A welded box boom stands on a column and carries a robot arm far out in front. This plate closes the boom's underside over the column and joins the two.

Lengths run back from the rear edge of the boom's front floor plate.

- The tail floor plate begins at 747 mm. The boom's side plates stand on this piece, 470 mm over their outsides.
- The column's top flange has twelve 22 mm holes for M20 screws, put in from below: at 275 mm to each side at 112, 297, 482 and 667; at 95 mm to each side at 27 and 718.
- Cables rise through an opening 200 mm wide, from 282 to 582.
- Overhang moment 10 kN m, weight 9 kN.
- The joint must be flat after welding; no portal mill is available.
- 100 a year.

The screws come from below and the boom is closed above, so the threads belong in this plate. Twelve M20 threads run through the full 29.5 mm of S235, so a screw can engage over one diameter or more.

The plate is cut by plasma to 747 x 600 mm. It fills the gap between the two floor plates and stands out 65 mm beyond each side plate, where the outer eight screws sit. The cable opening repeats the column's 200 x 300 mm, with 50 mm corners.

Taken about the front edge, 10 kN m puts 10×10⁶ × 718/2.59×10⁶ = 2.8 kN on each rearmost screw, which is little for M20. The thickness serves flatness and thread. Welding pulls the plate out of true, so it is cut 0.5 mm thicker, and the threads and the underside are finished on the welded boom by tapping and grinding.

The model, in OpenSCAD:

```openscad
// Boom root. y runs back, and its zero lies 202 behind the front floor plate's rear edge, where the brief's lengths begin; x = 0 is the boom's middle, z the height above the shop floor.

$fn = 96;

function grid(us, vs) = [for (u = us, v = vs) [u, v]];
function both(size, middle = 0) = [middle - size, middle + size];

GROUND = 0.5;
JOINT_FLANGE_T = 30 - GROUND;
COLUMN_FLANGE_W = 600;
COLUMN_Z = 2590;
BOOM_BOLTS = concat(grid(both(275), [-90, 95, 280, 465]), grid(both(95), [-175, 516]));
CABLE_WAY = [both(100), [80, 380]];
BOOM_Z = COLUMN_Z + 2 * JOINT_FLANGE_T;
ROOT_Y = [-202, 545];

hole = 20;

// A rectangle between limits, with round corners.
module plate(xs, ys, radius) {
    offset(r = radius)
        offset(delta = -radius)
            translate([xs[0], ys[0]])
                square([xs[1] - xs[0], ys[1] - ys[0]]);
}

module flange() {
    translate([0, 0, BOOM_Z - JOINT_FLANGE_T])
        linear_extrude(height = JOINT_FLANGE_T)
            difference() {
                plate(both(COLUMN_FLANGE_W / 2), ROOT_Y, 12);
                plate(CABLE_WAY[0], CABLE_WAY[1], 50);
                for (at = BOOM_BOLTS)
                    translate(at)
                        circle(d = hole);
            }
}

flange();
```
